We need 80,000 a year of the seat that anchors the outer end of an air actuator to the cloth over a fingertip. With the datum on the cloth, under the middle of the actuator's last clamped land, the end holder is 9 mm long and 15 mm wide, centred 0.75 mm ahead. Its feet carry beads 0.5 mm proud and 0.8 mm high. It pushes forward with 21.5 N, 10.2 mm above the cloth, and must come off by hand for washing. Behind it the actuator's folds are 18 mm across, centred at the same height, so they come within 1.2 mm of the cloth. Behind, the neighbouring pad ends in a nose of 14 mm radius, 8.8 mm from the datum at 6.45 mm either side of the middle. The two must butt when the joint is 5° behind straight, with up to 20 N, yet part freely when the finger curls.

The seat does two jobs: it grips a snap-in holder, and it stops the joint from bending too far back. TPU suits both, because its lips spring over the beads and its edges are kind to the hand. It is injection moulded.

The shoe is 11.8 x 18.8 mm and 2.8 mm high, with a 1 mm floor to sew through. Its lips overhang the beads with 0.05 mm play and have a 0.4 mm lead-in. The rear wall is notched for the actuator, 11 mm wide at the top and 10.3 mm where the rails run in. The front wall stays whole and takes the forward push.

A flange 0.8 mm thick reaches back to the neighbour, with two rails 2.6 mm wide and 2.4 mm high. Their end faces total 12.5 mm², so 20 N is 1.6 MPa on average, though the top edges touch first. The rear edge is a socket of 14 mm radius that fits the nose, so the pads line up when pushed together and nothing hooks as the finger curls.

The part in FreeCAD (millimetres):

```python
"""Tip pad."""

import math
import FreeCAD as App
import Part
from FreeCAD import Vector

LEAD_IN = 0.4
AXIS_H, BENT_BACK = 10.2, 5  # degrees that each section is bent back in the open hand
SECTION = 9.5
COLLAR_L = 7.5
CAP_L = 9
CAP_W = 15
BEAD, BEAD_H = 0.5, 0.8  # the holders' snap feet
PAD_FLOOR, PAD_H, PAD_RIM, PAD_END, PAD_PLAY, PAD_R = 1, 2.8, 1.9, 1.4, 0.05, 1.2
FLANGE_W, FLANGE_T, FOLD_ROOM = 15.5, 0.8, 11
RAIL_W, RAIL_H, RAIL_GAP, BUTT_R = 2.6, 2.4, 0.04, 14  # the stops under the folds, and the radius of their noses and sockets
CAP_AT = Vector((CAP_L - COLLAR_L) / 2, 0, 0)


def shoe(length, width, open_to):
    """The seat of one holder, with lips for its feet; its ends are open toward the folds."""
    long, wide = length + 2 * PAD_END, width + 2 * PAD_RIM
    body = Part.makeBox(long, wide, PAD_H, Vector(-long / 2, -wide / 2, 0))
    body = body.makeFillet(PAD_R, [e for e in body.Edges if abs(e.CenterOfMass.z - PAD_H / 2) < 0.01])
    body = body.makeFillet(PAD_R / 2, [e for e in body.Edges if e.CenterOfMass.z > PAD_H - 0.01])
    for way in open_to:
        corner = Vector((way - 1) * long / 2, -FOLD_ROOM / 2, PAD_FLOOR)
        body = body.cut(Part.makeBox(long, FOLD_ROOM, PAD_H, corner))
    return body


def shoe_room(length, width):
    y, lip = width / 2 + PAD_PLAY, PAD_FLOOR + BEAD_H + PAD_PLAY
    half = [(y + BEAD, PAD_FLOOR), (y + BEAD, lip), (y, lip), (y, PAD_H - LEAD_IN), (y + LEAD_IN, PAD_H)]
    outline = half + [(-a, b) for a, b in reversed(half)]
    reach = length / 2 + PAD_PLAY
    points = [Vector(-reach, a, b) for a, b in outline]
    return Part.Face(Part.makePolygon(points + points[:1])).extrude(Vector(2 * reach, 0, 0))


def rails(start, end, socket=False, nose=False):
    """A flange under the folds, with a rail along each edge. A round nose ends it ahead and a socket behind; both pass start and end at the rails."""
    bulge = lambda y: math.sqrt(BUTT_R ** 2 - y ** 2) - math.sqrt(BUTT_R ** 2 - (FLANGE_W - RAIL_W) ** 2 / 4)
    across = lambda x, curved: [Vector(x + curved * bulge(y), y, 0) for y in (-FLANGE_W / 2, 0, FLANGE_W / 2)]
    rear, front = across(start, socket), across(end, nose)
    ends = []
    for points, curved in ((rear, socket), (front, nose)):
        curve = Part.Arc(*points) if curved else Part.LineSegment(points[0], points[2])
        ends.append(curve.toShape())
    outline = Part.Wire([
        ends[0],
        Part.LineSegment(rear[2], front[2]).toShape(),
        ends[1],
        Part.LineSegment(front[0], rear[0]).toShape(),
    ])
    body = Part.Face(outline).extrude(Vector(0, 0, RAIL_H))
    long, wide = end - start + BUTT_R, FLANGE_W - 2 * RAIL_W
    corner = Vector((start + end - long) / 2, -wide / 2, FLANGE_T)
    return body.cut(Part.makeBox(long, wide, RAIL_H, corner))


def rail_reach(section):
    """From a station to the middle of the next flexure, at the height of the rails."""
    return (COLLAR_L + section - RAIL_GAP) / 2 + (AXIS_H - RAIL_H) * math.tan(math.radians(BENT_BACK / 2))


def pad(shoes, flanges):
    """Of 64 Shore D, and sewn only through the floor under its holder, so that the backing can stretch under its flanges. shoes: (place, length, width, open ends).
    Each pad is sewn with its socket pushed home on the nose of the one before, which locates it lengthwise and sideways. In the open hand the rails butt so again,
    and vacuum cannot bend a digit further back: they take up to 20 N."""
    solids = [shoe(*sizes).translated(at) for at, *sizes in shoes] + flanges
    rooms = [shoe_room(length, width).translated(at) for at, length, width, _ in shoes]
    part = solids[0].multiFuse(solids[1:]).removeSplitter()
    for room in rooms:
        part = part.cut(room)
    return part.removeSplitter()


section = SECTION

result = pad([(CAP_AT, CAP_L, CAP_W, (-1,))], [rails(-rail_reach(section), 0, socket=True)])
Part.show(result)
```
